Behind this removable hatch sits a laser source, which is lifted in and out through the opening and gives off some heat.

Origin: middle of the opening, seen from behind. The opening in the 2 mm rear wall is 880 wide and 330 high. M4 rivet nuts are set flush in the wall at x = -455, 0 and 455, z = ±180. A gas regulator is mounted beside one of the hatches, its nearest edge at x = 485. The wall ends 285 below the origin and 289 above it.

The laser's case stands about 149 mm inside the wall. Air must pass, but fingers must not. The hatch comes off only for service, with a hand tool.

Two go on every machine, so 80 a year.

A flat sheet is enough, because the wall around the opening supports it on all sides. I use 1.5 mm DC01, laser-cut and powder-coated.

It laps the opening by 30 mm all round, which gives 940 x 390 mm and leaves 15 mm to the gas regulator. The lap puts the six screws in the middle of the overlap. Holes of 4.5 mm let the M4 screws find the rivet nuts.

For air there are 32 slots, 160 x 7 mm, in four columns of eight. Together they open about 35,000 mm². At 7 mm they are too narrow for a finger to reach the case 149 mm behind. Bars of 17 mm between slots and 30 mm between columns keep the sheet from going limp.

The laser cuts outline, holes and slots in one run, so the vents need no separate grille.

CAD program (build123d, mm):

```python
"""Rear hatch."""

from build123d import *

PANEL_T = 1.5
HATCH_X, HATCH_Z, HATCH_LAP = (120, 1000), (220, 550), 30  # rear hatches
CLEAR = {3: 3.4, 4: 4.5, 5: 5.5, 6: 6.6, 8: 9, 12: 13.5}


def hatch_screws():
    xs, zs = (HATCH_X[0] - HATCH_LAP / 2, sum(HATCH_X) / 2, HATCH_X[1] + HATCH_LAP / 2), (HATCH_Z[0] - HATCH_LAP / 2, HATCH_Z[1] + HATCH_LAP / 2)
    return [(x, z) for x in xs for z in zs]


centre = (sum(HATCH_X) / 2, sum(HATCH_Z) / 2)
with BuildPart() as hatch:
    with BuildSketch(Plane.XZ):
        RectangleRounded(HATCH_X[1] - HATCH_X[0] + 2 * HATCH_LAP, HATCH_Z[1] - HATCH_Z[0] + 2 * HATCH_LAP, 5)
        with Locations([(x - centre[0], z - centre[1]) for x, z in hatch_screws()]):
            Circle(CLEAR[4] / 2, mode=Mode.SUBTRACT)
        with GridLocations(190, 24, 4, 8):
            SlotOverall(160, 7, mode=Mode.SUBTRACT)  # vents
    extrude(amount=-PANEL_T)

result = hatch.part
```
